One barrel design has to serve the slew, shoulder and elbow cylinders of an underwater arm, so we need 180 a year. Measure along the rod from the rear pivot pin.

- Pivot: two plastic bushes, 19 mm outside and 17 mm long, pressed in from the sides. Their flanges need the lug to be 39 mm wide.
- Piston: 25 mm, 16 mm long, 77 mm of travel, starting with its back at 11 mm.
- Gland: enters from the front as far as 104 mm, screws in with an M28 × 1 thread 10 mm long, and its head stops on the barrel's end at 125 mm.
- Hoses: M8 × 1 banjos on 13 mm seals, with studs reaching 7 mm in, both on the same side.

Working pressure is 80 bar, relief 100 bar, which makes 4.9 kN at the pivot. Salt water gets into the pivot and should be able to drain.

A one-piece barrel avoids a welded or screwed rear end, so I turn it from 6061-T6 bar, mill the lug and flats, hone the bore and hard anodise it.

The middle is 36 mm outside, a 5.5 mm wall. At 100 bar the hoop stress, highest at the bore, is 10 MPa × (18² + 12.5²) / (18² − 12.5²) = 29 MPa. Both ends stay at 42.5 mm: the rear for the lug, the front for the M28 thread. One flat across these bands, 20 mm from the axis, seats the banjos at 11 and 101 mm. It leaves 7.5 mm of wall, so a 7 mm stud ends just short of the bore. Round the front port a shallow relief with ramps lets the piston's seal pass uncut.

The tight spot is between bore and pivot: 1.5 mm at its thinnest, thickening quickly to both sides. It buys a short cylinder and has to be proved by a pressure test. A 4 mm hole in the lug's end drains the pivot.

At the lug's two faces the 42.5 mm round is only 16.9 mm across, so the 19 mm pivot hole alone would break out at both sides for the last 0.5 mm and leave sharp edges. Before boring it I therefore mill a groove across each face, 12 mm wide and 0.75 mm deep. At the groove's floor the round is 20 mm across, which leaves 0.5 mm at each side of the hole; each bush still has 16 mm of closed seat, and its flange bears on the face before and behind the groove.

CAD program (CadQuery, mm):

```python
"""Barrel."""

import math
import cadquery as cq

LEAD = 0.5  # lead-in chamfer
POINT = 140  # drill point angle
PIVOT_D = 19
BORE = 25
BARREL_D, BAND_D, BAND_FLAT, PORT_FLAT = 36, 42.5, 19.5, 20
BARREL_REAR, LUG_END, REAR_BAND_END, HEAD_START, HEAD_FLAT_END, BARREL_END = -12, 4, 21, 91, 109, 125
LUG_W, LUG_CHAMFER = 28, 5
FACE_GROOVE_W, FACE_GROOVE_DEPTH = 12, 0.75  # across the lug's faces, where the pivot hole would break out of the round
DRAIN_D, DRAIN_MOUTH = 4, 7  # in the lug's end, flushes the pivot
PORT_Z, PORT_D, PORT_PITCH = (11, 101), 8, 1  # M8 x 1
PORT_THREAD, PORT_DEPTH = 8, 10.5  # DIN 3852-1; an 8 mm stud on its bonded seal ends 0.5 short of the bore
BORE_FLOOR, BORE_STEP, STROKE = 11, 0.6, 77
PISTON_L = 16
GLAND_Z = BORE_FLOOR + PISTON_L + STROKE
GLAND_THREAD = 28
GLAND_THREAD_L = 10
RELIEF_W = 2


def steps(start, *rows, way=1):
    """Half outline (r, z) of a stepped shaft. A row is (diameter, end, chamfer at its start, chamfer at its end)."""
    points, z = [], start
    for d, end, first, last in rows:
        r = d / 2
        points += [(r - way * first, z), (r, z + first)] if first else [(r, z)]
        points += [(r, end - last), (r - way * last, end)] if last else [(r, end)]
        z = end
    return [p for k, p in enumerate(points) if k == 0 or math.dist(p, points[k - 1]) > 1e-6]


def bores(start, *rows):
    """Half outline of a stepped bore; rows as for steps."""
    return steps(start, *rows, way=-1)


def half_section(outside, inside):
    """The outline that is revolved about Z."""
    return cq.Workplane("XZ").polyline(outside + inside[::-1]).close()


def port_relief(bore, z, port):
    """A shallow recess with ramps round a port, so that a piston's seal passes it uncut."""
    return [(bore / 2 + depth, z + side * (port / 2 + ramp)) for depth, side, ramp in ((0, -1, 0.75), (0.45, -1, 0.05), (0.45, 1, 0.05), (0, 1, 0.75))]


def point_length(d):
    return d / 2 / math.tan(math.radians(POINT / 2))


def hole(*stages, lead=LEAD, point=False):
    """A stepped hole that goes down from z = 0; a stage is (diameter, depth)."""
    rows = [(d, depth, lead * (k == 0), 0) for k, (d, depth) in enumerate(stages)]
    wall = [(r, -z) for r, z in bores(0, *rows)]
    tip = wall[-1][1] - point * point_length(stages[-1][0])
    return half_section(wall[::-1], [(0, tip), (0, 0)]).revolve(360, (0, 0, 0), (0, 1, 0))


BORE_PILOT = BORE - 0.5
THREAD_Z = BARREL_END - GLAND_THREAD_L
BARREL_OUTSIDE = steps(BARREL_REAR, (BAND_D, REAR_BAND_END, 0, LEAD), (BARREL_D, HEAD_START, 0, 0), (BAND_D, BARREL_END, LEAD, LEAD))
PORT_RELIEF = port_relief(BORE, PORT_Z[1], PORT_D)
BARREL_INSIDE = (
    [(0, BARREL_REAR), (0, BORE_FLOOR)] + bores(BORE_FLOOR, (BORE_PILOT, BORE_FLOOR + BORE_STEP, 0, 0)) + [(BORE / 2, BORE_FLOOR + BORE_STEP)] + PORT_RELIEF
    + bores(GLAND_Z, (BORE, THREAD_Z - RELIEF_W, 0, 1), (GLAND_THREAD + 0.3, THREAD_Z, 0, 0), (GLAND_THREAD, BARREL_END, 0, 0.3))[1:]
)


def lug_outline():
    """The rear end seen along the pivot, as (y, z)."""
    half = [(LUG_W / 2 - LUG_CHAMFER, BARREL_REAR), (LUG_W / 2, BARREL_REAR + LUG_CHAMFER), (LUG_W / 2, LUG_END), (BAND_D / 2 + 1, LUG_END)]
    return [(-y, z) for y, z in half[::-1]] + half


lug_waste = (
    cq.Workplane("YZ")
    .polyline(lug_outline()[::-1] + [(-BAND_D, BARREL_REAR - 5), (BAND_D, BARREL_REAR - 5)])
    .close()
    .extrude(BAND_D, both=True)
)
band_flats = (
    cq.Workplane("XY", origin=(0, 0, BARREL_REAR))
    .pushPoints([(side * (BAND_FLAT + 1), 0) for side in (-1, 1)])
    .box(2, BAND_D, REAR_BAND_END - BARREL_REAR, centered=(True, True, False))
)
face_grooves = (
    cq.Workplane("XY")
    .pushPoints([(side * BAND_FLAT, 0) for side in (-1, 1)])
    .box(2 * FACE_GROOVE_DEPTH, BAND_D, FACE_GROOVE_W)
)
port_flat = cq.Workplane("XY", origin=(0, PORT_FLAT, 0)).box(BAND_D, 2, HEAD_FLAT_END, centered=(True, False, False))
pivot = cq.Workplane("YZ").circle(PIVOT_D / 2).extrude(BAND_D / 2, both=True)

barrel = (
    half_section(BARREL_OUTSIDE, BARREL_INSIDE)
    .revolve(360, (0, 0, 0), (0, 1, 0))
    .cut(lug_waste)
    .cut(band_flats)
    .cut(face_grooves)
    .cut(port_flat)
    .cut(pivot)
)

port = hole((PORT_D, PORT_THREAD), (PORT_D - PORT_PITCH, PORT_DEPTH), lead=0.3, point=True).rotate((0, 0, 0), (1, 0, 0), -90)
for z in PORT_Z:
    barrel = barrel.cut(port.translate((0, PORT_FLAT, z)))

drain = hole((DRAIN_D, -BARREL_REAR), lead=(DRAIN_MOUTH - DRAIN_D) / 2).rotate((0, 0, 0), (1, 0, 0), 180)
barrel = barrel.cut(drain.translate((0, 0, BARREL_REAR)))

result = barrel
```
